Floor of a six-legged robot's body. Datum: body centre, x left, y rearward, mm. Ten a year.

- Six servos stand on it, axes at (±100, 0) facing outwards and (±60, ±120) splayed 45°. Each has a raised field 22.8 wide, from 11 ahead of its axis to 33 behind, and M2.5 holes 2.5 ahead, 14 and 30.5 behind, 15 to each side.
- A leg bracket sweeps 5.55 below the flange face; screw heads take 2.5 of that. Its upright web swings 90° to each side, 27 from the servo's axis.
- A like plate lies on the upper flanges, 32 between mid-planes. One leg may load the pair with 4.6 N m.
- A battery on a carrier, 46 x 138, enters from below at (0, 30); M3 screws at x ±34. The battery's two leads, together 7 wide, leave it on the left at y = -25 and go up with it. The rear servos' leads are tied down beside it at (±35, 62).
- A circuit board stands on M3 posts, 71 x 34 about (0, -63); its small plugs, within 59 x 35, are reached from below.
- Nose panel tabs, 10 x 5, at (±13, -97).
- M3 screws above are driven through it at (±30, -25), (±37, 2.5) and (±37, 78.5).

The sweeping bracket sets the thickness. At 2 mm, plate and screw head use 4.5 of the 5.55 mm and leave 1.05; at 3 mm only 0.05 would remain.

Beside the servos that is enough for the load. The pair takes 4.6 N m as 4600 / 32 = 144 N in each plate's own plane. Beside a servo's innermost screws 12 x 2 mm is left, so this pull gives 6 MPa.

I cut it by laser from aluminium 5052-H32. The servo cut-outs are 23.2 mm wide, 0.2 clear of the field on each side, with round reliefs in their inner corners. The battery's bay is 49 x 139 mm. At the rear waist it leaves a 20 mm strip on each side. The hatch is 62 x 38 mm and leaves 10 mm of metal on each side at its cover's nut holes. These strips also bend under load and are to be tested. Holes of 4.2 mm take clinch nuts for the carrier and the hatch's cover. Four 8 mm holes pass the computer's screw heads, and a 12 mm wide slot at y = -25 passes the camera's and, on the left, the battery's leads. Small slots beside the bay take cable ties.

The model, in CadQuery:

```python
"""Lower plate. x and y are the body's; z = 0 is the plate's underside, 17 below the body's centre."""

import math
import cadquery as cq

CORNER_X, CORNER_Y, MIDDLE_X = 60, 120, 100  # hip axes
SPLAY = 45  # corner legs
HIPS = {
    "front left": (CORNER_X, -CORNER_Y, -SPLAY),
    "middle left": (MIDDLE_X, 0, 0),
    "rear left": (CORNER_X, CORNER_Y, SPLAY),
    "front right": (-CORNER_X, -CORNER_Y, 180 + SPLAY),
    "middle right": (-MIDDLE_X, 0, 180),
    "rear right": (-CORNER_X, CORNER_Y, 180 - SPLAY),
}
CLINCH_HOLE = 4.2
CLEAR = {2: 2.4, 2.5: 2.9, 3: 3.4}  # ISO 273, medium
CORE_TAIL = -33
FIELD_HALF = 11.4
SIDE_HOLES = [(x, y) for y in (15, -15) for x in (2.5, -14, -30.5)]
TAB_PLAY = 0.3
PLATE_T = 2
ARM_HALF, ARM_END, ARM_R = 20.5, 16.5, 10
WAIST_HALF, NOTCH_R, FLANK_R, WAIST_R = 44.5, 41, 50, 28
CUTOUT_PLAY, RELIEF_D = 0.2, 3
NOSE_Y = -97
NOSE_T = 5
NOSE_TAB = 10
NOSE_TAB_X = 13
CAMERA_Y = -25
CAMERA_SCREW_X = 30
ACCESS_D = 8
COMPUTER_Y = 40.5
COMPUTER_SCREWS = [(x, y) for x in (37, -37) for y in (38, -38)]
DECK_SCREWS = [(x, COMPUTER_Y + y) for x, y in COMPUTER_SCREWS] + [(s * CAMERA_SCREW_X, CAMERA_Y) for s in (1, -1)]
BATTERY_Y = 30
BATTERY = (43, 132, 25)
BATTERY_PLAY = 1
LEAD_NOTCH = 12
PAD_T = 1
STRAP_T = 1.5
TRAY_T = 1.5
TRAY_INSIDE = BATTERY[1] + BATTERY_PLAY + 2 * PAD_T
TRAY_SCREW_X = 34
TRAY_SCREWS = [(TRAY_SCREW_X, 0), (-TRAY_SCREW_X, 0)]
BAY_PLAY, BAY_R = (3, 1), 3  # over the straps, and over the tray's walls
BAY = (BATTERY[0] + 2 * STRAP_T + BAY_PLAY[0], TRAY_INSIDE + 2 * TRAY_T + BAY_PLAY[1])
FEED_TIE = (35, 62)
TIE_SPAN = 7
TIE_SLOT = (2, 3.5)
BOARD_Y = -63
BOARD_HOLES = [(x, y) for x in (35.5, -35.5) for y in (17, -17)]
HATCH = (62, 38)
HATCH_R = 5
COVER_SCREWS = [(37, 0), (-37, 0)]


def body_outline():
    """Both plates: six arms joined by a notch at each end and two waists on each side. The servos' raised fields stand in the cut-outs."""
    arm = cq.Location((CORNER_X, CORNER_Y, 0), (0, 0, 1), SPLAY)
    inner, outer = ((arm * cq.Location((ARM_END, s * ARM_HALF, 0))).toTuple()[0] for s in (1, -1))
    slope = math.tan(math.radians(SPLAY))
    quarter = [
        (MIDDLE_X + ARM_END, ARM_HALF, ARM_R),
        (WAIST_HALF, ARM_HALF, WAIST_R),
        (WAIST_HALF, outer[1] - (outer[0] - WAIST_HALF) * slope, FLANK_R),
        (outer[0], outer[1], ARM_R),
        (inner[0], inner[1], ARM_R),
        (0, inner[1] - inner[0] * slope, NOTCH_R),
    ]
    half = quarter + [(-x, y, r) for x, y, r in reversed(quarter[:-1])]
    corners = half + [(-x, -y, r) for x, y, r in half]
    cut_half, cut_tail = FIELD_HALF + CUTOUT_PLAY, CORE_TAIL - CUTOUT_PLAY
    hips = [cq.Location((x, y, 0), (0, 0, 1), heading) for x, y, heading in HIPS.values()]

    def at_hips(points):
        return [hip * cq.Location((x, y, 0)) for hip in hips for x, y in points]

    plate = cq.Sketch().polygon([(x, y) for x, y, _ in corners + corners[:1]])
    for x, y, r in corners:
        plate = plate.vertices(cq.selectors.NearestToPointSelector((x, y, 0))).fillet(r).reset()
    reliefs = [(cut_tail + RELIEF_D / 6, s * (cut_half - RELIEF_D / 4)) for s in (1, -1)]
    return (
        plate.push(hips)
        .circle(cut_half, mode="s")
        .push(at_hips([(cut_tail / 2, 0)]))
        .rect(-cut_tail, 2 * cut_half, mode="s")
        .push(at_hips(reliefs))
        .circle(RELIEF_D / 2, mode="s")
        .push(at_hips(SIDE_HOLES))
        .circle(CLEAR[2.5] / 2, mode="s")
        .push([(NOSE_TAB_X, NOSE_Y), (-NOSE_TAB_X, NOSE_Y)])
        .rect(NOSE_TAB + 2 * TAB_PLAY, NOSE_T + TAB_PLAY, mode="s")
        .reset()
    )


plate = (
    cq.Workplane("XY")
    .placeSketch(body_outline())
    .extrude(PLATE_T)
    .pushPoints(DECK_SCREWS)
    .circle(ACCESS_D / 2)
    .cutBlind(PLATE_T)  # camera and computer come off through these with the body closed
)

# the hub's hatch, the battery's bay, and slots for ties
hatch = cq.Workplane("XY", origin=(0, BOARD_Y, 0)).rect(*HATCH).extrude(PLATE_T).edges("|Z").fillet(HATCH_R)
bay = cq.Workplane("XY", origin=(0, BATTERY_Y, 0)).rect(*BAY).extrude(PLATE_T).edges("|Z").fillet(BAY_R)
lead_notch = (
    cq.Workplane("XY", origin=(0, CAMERA_Y, 0))
    .slot2D(2 * CAMERA_SCREW_X + ACCESS_D + 1, LEAD_NOTCH)
    .extrude(PLATE_T)
)
tie_slots = (
    cq.Workplane("XY")
    .pushPoints([(s * FEED_TIE[0] + t * TIE_SPAN / 2, FEED_TIE[1]) for s in (1, -1) for t in (1, -1)])
    .rect(*TIE_SLOT)
    .extrude(PLATE_T)
    .edges("|Z")
    .fillet(0.5)
)
plate = plate.cut(hatch).cut(bay).cut(lead_notch).cut(tie_slots)

plate = (
    plate.pushPoints([(x, BOARD_Y + y) for x, y in BOARD_HOLES])
    .circle(CLEAR[3] / 2)
    .cutBlind(PLATE_T)
    .pushPoints([(x, BOARD_Y + y) for x, y in COVER_SCREWS] + [(x, BATTERY_Y + y) for x, y in TRAY_SCREWS])
    .circle(CLINCH_HOLE / 2)
    .cutBlind(PLATE_T)
)

result = plate
```
